A food machine's hopper has a hollow plastic wall. A magnet in the lid above must work a reed switch below it, and this part carries the magnetism between them.

1. Datum: centre of the switch's top face. The underside of the 10 mm magnet lies 88.5 mm higher and 64 mm further forward.
2. Upright plastic sockets of 8.5 mm bore hold both ends. The lower one runs from 1.7 to 8 mm height on the switch's axis, the upper one from 79 to 85.5 mm on the magnet's axis.
3. The outer wall is at least 20 mm forward of the switch's axis at 16 mm height, 50 mm at 42 and 65 mm at 62. The funnel behind reaches up to 25 mm forward at 48 mm height and 50 mm at 68.
4. The switch closes with the lid on and opens when its edge is lifted.
5. Condensation is possible, and the wall is welded shut.
6. 2,400 a year.

The path must be iron all the way, because each millimetre of air weakens the field. An 8 mm round bar of mild steel fits the sockets and is easily bent. It stands 1.7 mm above the switch and ends 3.8 mm under the magnet.

A straight bar between the two points would enter both sockets at a slant. So the bar is cranked: upright, then leaning forward by 50 degrees, then upright again. The lean follows the lane between the two walls. The bends have a 12 mm centreline radius, 1.5 times the diameter. They leave 7.7 mm straight at the bottom and 10.4 mm at the top, enough for the 6.3 and 5.7 mm that enter the sockets. A bending tool can't grip ends as short as these, so the bar is bent with longer ones, which are sawn to length before plating.

Zinc plating guards against condensation, since nobody can reach the rod later. Mild steel keeps a little magnetism, so the height at which the switch lets go has to be tested.

The model, in FreeCAD:

```python
"""Front flux rod. The origin is the centre of its lower end, 1.7 mm above the switch's top face; z points up and -y forward."""

import math
import FreeCAD as App
import Part
from FreeCAD import Vector

DECK_Z = 482
HOPPER_SWITCHES, LID_MAGNETS = [(-92, 315), (120, 53)], [(-92, 315), (120, -11)]
FLUX_ROD_D = 8
FLUX_ROD_L = 83
FLUX_ROD_Z = DECK_Z + 1.7
FLUX_KNEE_Z, FLUX_BEND, FLUX_BEND_R = 497, 50, 12  # the front rod is cranked, and follows the hopper's flare


def tan(degrees):
    return math.tan(math.radians(degrees))


def fillet_polyline(corners, radius, bend):
    """A wire through the corners, which all turn by the same bend, rounded to the radius."""
    edges = []
    start = corners[0]
    for before, corner, after in zip(corners, corners[1:], corners[2:]):
        along = (corner - before).normalize()
        onward = (after - corner).normalize()
        inward = (onward - along).normalize()
        arc_start = corner - along * (radius * tan(bend / 2))
        arc_end = corner + onward * (radius * tan(bend / 2))
        arc_middle = corner + inward * (radius / math.cos(math.radians(bend / 2)) - radius)
        edges.append(Part.LineSegment(start, arc_start).toShape())
        edges.append(Part.Arc(arc_start, arc_middle, arc_end).toShape())
        start = arc_end
    edges.append(Part.LineSegment(start, corners[-1]).toShape())
    return Part.Wire(edges)


FLUX_OFFSET = HOPPER_SWITCHES[1][1] - LID_MAGNETS[1][1]
FLUX_CORNERS = [
    Vector(0, 0, 0),
    Vector(0, 0, FLUX_KNEE_Z - FLUX_ROD_Z),
    Vector(0, -FLUX_OFFSET, FLUX_KNEE_Z - FLUX_ROD_Z + FLUX_OFFSET / tan(FLUX_BEND)),
    Vector(0, -FLUX_OFFSET, FLUX_ROD_L),
]

path = fillet_polyline(FLUX_CORNERS, FLUX_BEND_R, FLUX_BEND)
profile = Part.Wire([Part.makeCircle(FLUX_ROD_D / 2)])
rod = path.makePipeShell([profile], True, False)

result = rod
Part.show(result)
```
